A linear motor lies in a channel, and a carriage straddles it. This part keeps dust, tools and fingers out while the carriage passes over it. Heights are from the base's underside, x from the centre line.

- It rests only on a seat at each end: flat, 107 mm wide, at z = 64.1, with shoulders falling away at 45°.
- Each seat has two M4 threads at x = ±41.5; the pairs are 572 mm apart. Button heads stand 2.2 mm high. Lips beyond the seats are 582 mm apart; each comes off with its seat.
- Above, the carriage's tunnel has its ceiling at z = 68.7 out to |x| = 56, then slopes down at 45° to |x| = 62.2.
- Below, moving screw heads reach z = 61.5, and a moving plate z = 57.5. Moving posts begin at |x| = 63. They run in the channel, whose sides stand at |x| = 76 and end at z = 60.
- It must slide out lengthwise for service.
- Cleanroom air, behind the interlocked guard of a wafer inspection tool; 80 a year.

Thickness comes from the tunnel: 68.7 - 64.1 = 4.6 mm, less a 2.2 mm screw head, leaves 2.4 mm. Sheet of 1.9 mm keeps 0.5 mm clear.

The next question is sag over 572 mm. A flat strip 110 mm wide would hang about 1.7 mm in the middle, where only 2.6 mm separates it from the moving screw heads. Bending both edges down 45° by 4.6 mm cuts this to about 0.6 mm. The bent edges also follow the shoulders of the seats and the slope of the tunnel, and stop short of the moving posts.

The cover does not keep fingers out by itself. Its edges end at |x| = 55 + 4.6 = 59.6 mm, which leaves a slot of 76 - 59.6 = 16.4 mm open on either side, wide enough for a finger or a thin tool. A wider cover would not cure this, as the posts alone need 76 - 63 = 13 mm, and brushes or lips across the slot would rub on the posts and shed dust into the cleanroom air. No cover within this brief meets the need, so the stage must run only with the tool's interlocked guard shut. The choice is the lead engineer's: either the guard alone is relied on to keep fingers and thin tools out, or the carriage is redesigned to reach the motor without posts in these slots.

The part is laser-cut from 5052-H32, which bends well at an inside radius of one thickness, and then anodised. Its section is constant, so with one seat and its lip taken off it slides out under the tunnel. A length of 581.5 mm leaves 0.5 mm between the lips. Four 4.5 mm holes take the screws.

The model, in build123d:

```python
"""Cover, lengthwise along y. The origin is the middle of its top face, 66 mm above the base's underside."""

from build123d import *

SHEET = 1.9
BASE_L = 562
END_T = 16
LIP_T = 6
COVER_W = 110
COVER_SKIRT = 4.6
COVER_L = BASE_L + 2 * (END_T - LIP_T) - 0.5
COVER_SCREW_X, COVER_SCREW_Y = 41.5, 5
CLEAR = {3: 3.4, 4: 4.5, 5: 5.5, 6: 6.6}


def both_sides(half):
    """An outline from its right half."""
    return [*half, *[(-x, z) for x, z in reversed(half)]]


def bent_section(outside, thickness):
    """Draws a strip of bent sheet into the open sketch; its outer face turns left at each corner."""
    with BuildLine() as line:
        FilletPolyline(outside, radius=2 * thickness)
        offset(amount=thickness, side=Side.LEFT)
    make_face(line.edges())


with BuildPart() as cover:
    with BuildSketch(Plane.XZ):
        bent_section(both_sides([(COVER_W / 2 + COVER_SKIRT, -COVER_SKIRT), (COVER_W / 2, 0)]), SHEET)
    extrude(amount=COVER_L / 2, both=True)
    with GridLocations(2 * COVER_SCREW_X, BASE_L + 2 * COVER_SCREW_Y, 2, 2):
        Hole(CLEAR[4] / 2)

result = cover.part
```
